A robot's lifting link has a second, parallel bar that keeps the elbow upright. Please design that bar.

It joins two fixed pins, 10 mm in diameter and 510 mm apart. On each runs a flanged bush, 12 outside and 9 long, of which the flange is 1 mm thick. Between the pin's collar and its circlip there are 9.4 mm for bar and flange together. The distance between the pins matters most: any error tilts the cameras.

The bar swings through 79 degrees. It is nearly always pulled: 600 N when the lift holds its load near level, and 4,400 N if the cameras are blocked near the top at the drive's peak torque. It works indoors, without lubrication. Sixty a year.

A flat bar with two eyes carries a straight pull best. The pins leave 9.4 mm, and the flange takes 1, so the bar is 8 mm plate: it supports the bush over its whole length and leaves 0.4 mm of play. I cut it from 6061 by laser and anodise it.

A laser-cut hole is not good enough for a pressed bush or for the length. Both eyes are therefore reamed to 11.98 mm in one jig, which sets the 510 mm. Two countersunk 4.5 mm holes near the middle hold the bar down in that jig, and their screw heads lie flush.

The shank is 20 mm wide and the eyes 26, joined by 20 mm radii. The weakest section is beside a bush: (26 - 12) x 8 = 112 mm². At 4,400 N that is 39 MPa, and the usual 600 N stretches the bar by less than 0.03 mm.

The part in FreeCAD (millimetres):

```python
"""Lower rod."""

import FreeCAD as App
import Part
from FreeCAD import Vector
import math

CLEAR = {3: 3.4, 4: 4.5, 5: 5.5, 6: 6.6, 8: 9}
LEAD_IN = 0.5
SLIP = 0.02  # off a hole that a bush is pressed into


def pair(size, about=0):
    return about - size, about + size


def drilled(diameter, depth, top):
    return Part.makeCylinder(diameter / 2, depth, top - Vector(0, 0, depth))


def countersunk(thread, depth, top):
    sink = 0.62 * thread
    return [
        drilled(CLEAR[thread], depth, top),
        Part.makeCone(thread / 2, 1.12 * thread, sink, top - Vector(0, 0, sink)),
    ]


def seat(diameter, depth, top):
    """A reamed or bored hole with its lead-in."""
    r = diameter / 2
    return [
        drilled(diameter, depth, top),
        Part.makeCone(r, r + LEAD_IN, LEAD_IN, top - Vector(0, 0, LEAD_IN)),
        Part.makeCone(r + LEAD_IN, r, LEAD_IN, top - Vector(0, 0, depth)),
    ]


BUSH_FLANGE, BUSH_L = 1, 9
SHIM = 1
LINK = 510
PLATE_W = 12  # half the thickness of the elbow's plate
CHEEK_W = PLATE_W + SHIM  # from the middle of that plate to the end of its pin's collar
ROD_PIN = 10
LOWER_ROD_W, LOWER_ROD_HALF = (CHEEK_W + BUSH_FLANGE, CHEEK_W + BUSH_L), 10


def rod(half, eye, thickness, bores, diameter):
    # each fillet touches the bar's straight side and the eye
    fillet = 20
    cy = half + fillet
    cx = math.sqrt((eye + fillet) ** 2 - cy ** 2)
    middle = (-math.pi / 2 + math.atan2(cy, cx) - math.pi) / 2
    mx, my = cx + fillet * math.cos(middle), cy + fillet * math.sin(middle)
    tx, ty = cx * eye / (eye + fillet), cy * eye / (eye + fillet)

    end = [(cx, half), (mx, my), (tx, ty), (-eye, 0), (tx, -ty), (mx, -my), (cx, -half)]
    left = [Vector(x, y, 0) for x, y in end]
    right = [Vector(LINK - x, -y, 0) for x, y in end]

    edges = []
    for p, following in ((left, right), (right, left)):
        edges += [
            Part.Arc(p[0], p[1], p[2]).toShape(),
            Part.Arc(p[2], p[3], p[4]).toShape(),
            Part.Arc(p[4], p[5], p[6]).toShape(),
            Part.LineSegment(p[6], following[0]).toShape(),
        ]
    bar = Part.Face(Part.Wire(edges)).extrude(Vector(0, 0, thickness))
    for x in bores:
        for tool in seat(diameter, thickness, Vector(x, 0, thickness)):
            bar = bar.cut(tool)
    return bar


thickness = LOWER_ROD_W[1] - LOWER_ROD_W[0]
bar = rod(LOWER_ROD_HALF, 13, thickness, (0, LINK), ROD_PIN + 2 - SLIP)
for x in pair(13, LINK / 2):
    for tool in countersunk(4, thickness, Vector(x, 0, thickness)):  # hold it down in the reaming jig
        bar = bar.cut(tool)

result = bar.removeSplitter()
Part.show(result)
```
